- Fixes a removable arm to a drone's hub and sets its angle, so that the motor stands upright.
- Datum: outer face of the hub's bulkhead, on the arm's axis.
- The arm is an aluminium tube, 32 mm outside, 1.2 mm wall. It runs on through the bulkhead to a second support 81 mm further in.
- The tube has a 3.1 mm hole in its underside, 25 mm out from the datum, for a 3 mm dowel.
- The bulkhead has M4 threads 25 mm above and below the axis. A 3 mm dowel stands 4 mm proud of it, 8 mm to the right of the axis and 18 mm below it, seen from outside the hub.
- Loads: 88 N up, 555 mm out; in a hard landing 265 N up, 288 mm out; up to 57 N m of twist if a foot skids.
- Mechanics swap arms with hand tools. 400 a year.

Twist passes through this part alone; it shares the bending with the tube's second support. A sleeve 45 mm long, bored 32.1 mm, is bonded on the tube. At 57 N m the bond sees 57,000 / (2π × 16² × 45) = 0.8 MPa, which is little for an epoxy.

I turn it from 6061-T6 and then mill the flange. The sleeve is 36 mm outside. The flange is 4 mm thick, a 40 mm disc drawn out into two ears round the M4 screws. A full disc over the same screws would be 62 mm across and mostly waste.

Two dowels set the angle. One is pressed into a radial 3 mm hole, 25 mm out, and enters the tube. The other stands in the bulkhead and slips into a 3.1 mm hole in the flange, so a replacement arm goes back upright without measuring. The screw holes are 4.5 mm and locate nothing. If a skid bends the flange's dowel, the screws stop the arm, at 1.1 kN each.

The model, in CadQuery:

```python
"""Arm collar."""

import math
import cadquery as cq

CLEAR = {3: 3.4, 4: 4.5, 5: 5.5}
LEAD_IN = 0.5
TUBE_D = 32
TUBE_PLAY = 0.1
SLEEVE_D = 36
DOWEL_D, DOWEL_L, DOWEL_HOLE = 3, 6, 3.1  # a dowel from below clocks the collar on the tube
COLLAR_L, COLLAR_FLANGE, COLLAR_SCREW, COLLAR_EAR = 45, 4, 25, 12
COLLAR_DOWEL_Z = 25
FLANGE_DOWEL = (8, -18)


def polar(r, angle):
    return r * math.cos(math.radians(angle)), r * math.sin(math.radians(angle))


def lozenge(d, ear, reach):
    """A disc with an ear each side along x, joined by straight flanks."""
    flank = math.degrees(math.acos((d - ear) / 2 / reach))
    (x0, y0), (x1, y1) = polar(d / 2, flank), polar(ear / 2, flank)
    return (
        cq.Workplane("XY")
        .moveTo(reach + x1, y1)
        .lineTo(x0, y0)
        .threePointArc((0, d / 2), (-x0, y0))
        .lineTo(-reach - x1, y1)
        .threePointArc((-reach - ear / 2, 0), (-reach - x1, -y1))
        .lineTo(-x0, -y0)
        .threePointArc((0, -d / 2), (x0, -y0))
        .lineTo(reach + x1, -y1)
        .threePointArc((reach + ear / 2, 0), (reach + x1, y1))
        .close()
    )


COLLAR_DOWEL_HOLE = (FLANGE_DOWEL[1], -FLANGE_DOWEL[0])  # the collar's x points up

flange = lozenge(SLEEVE_D + 4, COLLAR_EAR, COLLAR_SCREW).extrude(COLLAR_FLANGE)
sleeve = cq.Workplane("XY").circle(SLEEVE_D / 2).extrude(COLLAR_L)
flange_top = cq.Workplane("XY", origin=(0, 0, COLLAR_FLANGE))
dowel = (
    cq.Workplane("YZ", origin=(-SLEEVE_D / 2, 0, COLLAR_DOWEL_Z))
    .circle(DOWEL_D / 2)
    .extrude(DOWEL_L)
)

result = (
    flange.union(sleeve)
    .faces(">Z")
    .workplane(origin=(0, 0, 0))
    .hole(TUBE_D + TUBE_PLAY)
    .faces(">Z")
    .edges(cq.selectors.RadiusNthSelector(0))
    .chamfer(LEAD_IN)
    .copyWorkplane(flange_top)
    .pushPoints([(COLLAR_SCREW, 0), (-COLLAR_SCREW, 0)])
    .hole(CLEAR[4])
    .copyWorkplane(flange_top)
    .pushPoints([COLLAR_DOWEL_HOLE])
    .hole(DOWEL_HOLE)
    .cut(dowel)
)
```
